- The sprung hanger of a walking lift has two hook levers between a pair of plates. This one pin design serves as lever pivot, upper stop and buffer core, three places a side.
- Plates: 4 mm thick, inner faces 30.5 mm apart, with 10 mm holes in line.
- As pivot it runs in two 10 mm bushes, centred 10.5 mm either side of the middle.
- As buffer core it fills a 10 mm bore, 30 mm long.
- Load: up to 4 kN across the pivot when a fall is caught.
- Room: 6 mm beyond each plate's outer face, under a cover.
- It goes in from one side and must come out again for service.
- 360 a year, used indoors.

Six identical pins keep assembly simple, so the pivot's load sizes them all. Each bush passes 2 kN to a plate whose middle is 6.75 mm away: 13.5 N m, or about 140 MPa in a 9.95 mm shank. That diameter leaves 0.05 mm of play in the bores.

The pin is turned from stainless 420, which needs no plating that would eat into that play. A head 15 mm across and 2.5 mm thick stops it on one side. On the other, an 8 mm groove takes a standard E-clip, so it comes out without damage.

The grip is 39 mm over 38.5 mm of plates and gap, enough to fit the clip without force. A 2.5 mm tail backs the groove. Head and tail both stay within the 6 mm under the cover, and 0.5 mm chamfers lead the pin in.

The model, in CadQuery:

```python
"""Hanger pin."""

import cadquery as cq

LEAD_IN = 0.5
UPRIGHT_W = 50
CHEEK_T = 6
CHEEK_GRIP = UPRIGHT_W + 2 * CHEEK_T + 1
PINS = {"pivot": (16, CHEEK_GRIP, 22, 12, 1.3, 23), "rear": (12, CHEEK_GRIP, 18, 9, 1.1, 18.5), "rod": (10, 22.5, 15, 8, 1, 16),
        "tip": (12, 39, 18, 9, 1.1, 18.5), "hanger": (10, 39, 15, 8, 1, 16)}
PIN_HEAD_T, PIN_TAIL, PIN_PLAY = 2.5, 2.5, 0.05

kind = "hanger"

d, grip, head, groove, clip, _ = PINS[kind]
end = grip + clip + 0.1 + PIN_TAIL

result = (
    cq.Workplane("XY", origin=(0, 0, -PIN_HEAD_T))
    .circle(head / 2).extrude(PIN_HEAD_T)
    .faces(">Z").workplane().circle((d - PIN_PLAY) / 2).extrude(grip)
    .faces(">Z").workplane().circle(groove / 2).extrude(end - PIN_TAIL - grip)
    .faces(">Z").workplane().circle((d - PIN_PLAY) / 2).extrude(PIN_TAIL)
    .faces("<Z or >Z").edges().chamfer(LEAD_IN)
)
```
